- In a prosthetic finger this link drives the middle joint and carries the teeth that hold the finger bent.
- Datum: base pin, 3.02 mm diameter; x palmward, z tipward, finger straight, mm.
- Far pin: 3 mm, at (-13.8, 34.4). Both ends swing in 5.2 gaps; the middle passes a 6.2 window.
- Pawl: two noses, 6 wide, rounds of 0.15, 1.18 apart square to their faces. Over seven locks they seat at eight places from (-12.2, 27.5) to (-8.0, 19.6). Together they press with up to 7240 N.
- A spring coil of 5.5 radius lies round (-8.2, 2).
- At full bend a stop lands on the back, on the line (-2.2, 2.6) to (-7.1, 16.0).
- An M2 x 5 set screw, tip at (-7.1, 13.2), axis 73° from tipward, lifts the pawl there.
- Sweat and tap water; 600 a year.

Two noses at seven locks need eight teeth. They lie about 1.3 mm apart, and the root rounds leave each a base of about 1.0 x 6 mm: 7240 / (2 x 1.0 x 6) = 603 MPa of shear. That asks for hardened steel, and water for stainless, hence 420 at 52 HRC.

The link is 5 mm thick at its eyes, to swing in the 5.2 mm gaps, and swells to 6 mm at the teeth for the full width of the noses. The treads are undercut, so the load pulls the rack onto the noses. Roots have a 0.15 mm radius to bed the noses' rounds; they still yield locally at the full load.

Before the first tooth a ramp without a tread keeps one nose from locking alone. The back is straight where the stop lands, and hollow near the base pin to pass the coil.

All teeth are milled in one set-up, since both noses must bear together. The bores are ground after hardening.

The part in FreeCAD (millimetres):

```python
"""Rack link, drawn with the finger's knuckle pin B1 at the origin; the base pin, the brief's datum, is A1 at (8.2, -2).

Points are (x, z). A lean is an angle from +z toward +x.
"""

import math
import FreeCAD as App
import Part
from FreeCAD import Vector


def out(point, lean, distance):
    """The point that lies so far from another at that lean."""
    return point[0] + distance * math.sin(math.radians(lean)), point[1] + distance * math.cos(math.radians(lean))


def lean_of(a, b):
    return math.degrees(math.atan2(b[0] - a[0], b[1] - a[1]))


def turned(point, centre, angle):
    return out(centre, lean_of(centre, point) + angle, math.dist(centre, point))


def eye(centre, radius):
    """A node of an outline that wraps round a circle; a plain node (x, z, r) is a corner rounded to r."""
    return *centre, radius, True


B1 = (0, 0)
A1 = (8.2, -2)
A2, B3 = (-5.6, 32.4), (-1.5, 43)  # A2 is the far pin; B3 joins the finger's other links
BIG_PIN = 3
RUN = 0.03
LEAD_IN = 0.15
RACK_PIN = 3.02  # oversize, since no bore under 3 can be ground in the hardened base
CORE_W = 5
LOCK_W = 6
M2 = 2
FULL_BEND = 80
LOCKS = (16.8, 26.5, 35.5, 44.1, 52.7, 61.4, 70.7)  # the knuckle angles at which the pawl holds, each on two of the eight teeth: from one to the next the rack moves on by NOSE_STEP
STOP = (0.4, 11.5)
STOP_LEAN = -24
RACK_PALM = [eye(A1, 2.7), (7.6, 11, 40), (5.2, 18.7, 20), eye(A2, 2.8)]
RACK_CREST = [(-5.5, 29.2, 1.3), (-5.6, 26.6, 0.5), (-4.8, 25.7, 1.3), (-4.2, 24.1, 6), (-1.6, 20.4, 12)]  # a ramp without a tread, whose hump lifts the lower nose past the first tooth; then the teeth's tops
RACK_BELLY, RACK_NECK, RACK_EDGE_R = (12.8, 6), (-1.5, 5), 0.3  # the ends of its straight back, from the stop, and their radii; the neck is hollow round the spring
RACK_FLANK = [(CORE_W / 2, -6, 0), (CORE_W / 2, 12.5, 20), (LOCK_W / 2, 17.6, 10), (LOCK_W / 2, 26.3, 1), (CORE_W / 2, 27.6, 5), (CORE_W / 2, 37, 0)]  # (y, z, r)
TREAD_LEAN, TOOTH_ANGLE, ROOT_R = -96, 76, 0.15  # two treads lie flat on the two noses, whose rounds bed in the roots; their undercut keeps the rack on the noses as the links give
RELEASE_TIP = (1.1, 11.2)
RELEASE_LEAN = 73
NOSE = (-5.85, 26.9)
NOSE_RAKE = 12
NOSE_STEP, NOSE_REACH = 1.18, 0.4  # a second nose lies one tooth lower, and so far out along its tread
LOW_NOSE = out(out(NOSE, -NOSE_RAKE, -NOSE_STEP), 90 - NOSE_RAKE, NOSE_REACH)


def elbow(a, reach_a, b, reach_b):
    """The pin at these distances from two others, on the back side of the line between them."""
    span = math.dist(a, b)
    return out(a, lean_of(a, b) - math.degrees(math.acos((reach_a**2 + span**2 - reach_b**2) / (2 * reach_a * span))), reach_a)


def rack_turn(bend):
    """How far the rack link has turned at that knuckle angle."""
    b3 = turned(B3, B1, bend)
    a2 = elbow(A1, math.dist(A1, A2), b3, math.dist(B3, A2))
    return lean_of(A1, a2) - lean_of(A1, A2)


def at(point, y=0, lean=0):
    """A place in the finger, with its z axis at that lean."""
    return App.Placement(Vector(point[0], y, point[1]), App.Rotation(Vector(0, 1, 0), lean))


def on_rack(point, bend):
    """Where a point of the main link lies on the rack link at that knuckle angle."""
    return turned(turned(point, B1, bend), A1, -rack_turn(bend))


TOOTH_ROOTS = [*(on_rack(NOSE, bend) for bend in LOCKS), on_rack(LOW_NOSE, LOCKS[-1])]
RACK_BACK = [(*on_rack(out(STOP, STOP_LEAN, along), FULL_BEND), radius) for along, radius in (RACK_BELLY, RACK_NECK)]


def release_place(distance):
    """A place on the release screw's axis, so far from its tip, with its z axis toward the palm."""
    return at(out(RELEASE_TIP, RELEASE_LEAN, distance), 0, RELEASE_LEAN)


def tangent_arc(start, way, end):
    """An arc between two points that sets off along a unit vector."""
    chord = end - start
    middle = way + chord * (1 / chord.Length)
    return Part.Arc(start, start + middle * (chord.Length / middle.Length**2), end).toShape()


def outline(nodes):
    """A face in the XZ plane bounded by lines and tangent arcs, counter-clockwise through corners and round eyes."""
    wrap = lambda node: node[2] if len(node) > 3 else 0
    lines, edges = [], []
    for a, b in zip(nodes, nodes[1:] + nodes[:1]):
        side = lean_of(a, b) + math.degrees(math.acos((wrap(a) - wrap(b)) / math.dist(a[:2], b[:2])))
        ends = out(a, side, wrap(a)), out(b, side, wrap(b))
        lines.append([Vector(x, 0, z) for x, z in ends])
    ways = [(b - a).normalize() for a, b in lines]
    for k, node in enumerate(nodes):
        setback = (node[2] - wrap(node)) * math.tan(ways[k - 1].getAngle(ways[k]) / 2)
        lines[k - 1][1] = lines[k - 1][1] - ways[k - 1] * setback
        lines[k][0] = lines[k][0] + ways[k] * setback
    for k, node in enumerate(nodes):
        if node[2]:
            edges.append(tangent_arc(lines[k - 1][1], ways[k - 1], lines[k][0]))
        edges.append(Part.LineSegment(*lines[k]).toShape())
    return Part.Face(Part.Wire(edges))


def plan(half):
    """An outline in the YZ plane that is the same on both sides of the finger."""
    face = outline(half + [(-y, z, r) for y, z, r in reversed(half)])
    return face.rotated(Vector(0, 0, 0), Vector(0, 0, 1), 90)


def extrude_both(face, way):
    """A face extruded by a vector and as far the other way."""
    return face.translated(way * -1).extrude(way * 2)


def bore(point, diameter, width):
    """A pin hole across a link of that width, with a lead-in at each mouth."""
    radius, end = diameter / 2, width / 2 - LEAD_IN
    section = plan([(end + 0.6, 0, 0), (end + 0.6, radius + 0.6, 0), (end, radius, 0)])
    return section.revolve(Vector(0, 0, 0), Vector(0, 1, 0), 360).transformed(at(point).toMatrix())


def flank_edges(part):
    """The rims of the two flanks of a link: every edge that neither crosses the finger nor a flank."""
    walls = [face for face in part.Faces if abs(face.normalAt(face.ParameterRange[0], face.ParameterRange[2]).y) < 0.01]
    return [edge for face in walls for edge in face.Edges if edge.BoundBox.YMin * edge.BoundBox.YMax > 0]


def rack_side():
    """The rack link before its teeth are cut."""
    return outline([*RACK_PALM, *RACK_CREST, *RACK_BACK])


def tooth_gap(root):
    """The gap under a tread, round the centre of its root."""
    riser = TREAD_LEAN - TOOTH_ANGLE
    return outline([eye(root, ROOT_R), (*out(out(root, TREAD_LEAN + 90, ROOT_R), TREAD_LEAN, 2), 0), (*out(out(root, riser - 90, ROOT_R), riser, 3), 0)])


RACK_HOLES = [(A1, RACK_PIN + RUN, CORE_W), (A2, BIG_PIN + RUN, CORE_W)]

link = extrude_both(rack_side(), Vector(0, LOCK_W, 0))
link = link.common(extrude_both(plan(RACK_FLANK), Vector(15, 0, 0)))
link = link.makeFillet(RACK_EDGE_R, flank_edges(link))
for root in TOOTH_ROOTS:
    link = link.cut(extrude_both(tooth_gap(root), Vector(0, LOCK_W, 0)))
link = link.cut(Part.makeCylinder(M2 / 2, 10, Vector(0, 0, -5)).transformed(release_place(4).toMatrix()))
for hole in RACK_HOLES:
    link = link.cut(bore(*hole))

result = link
Part.show(result)
```
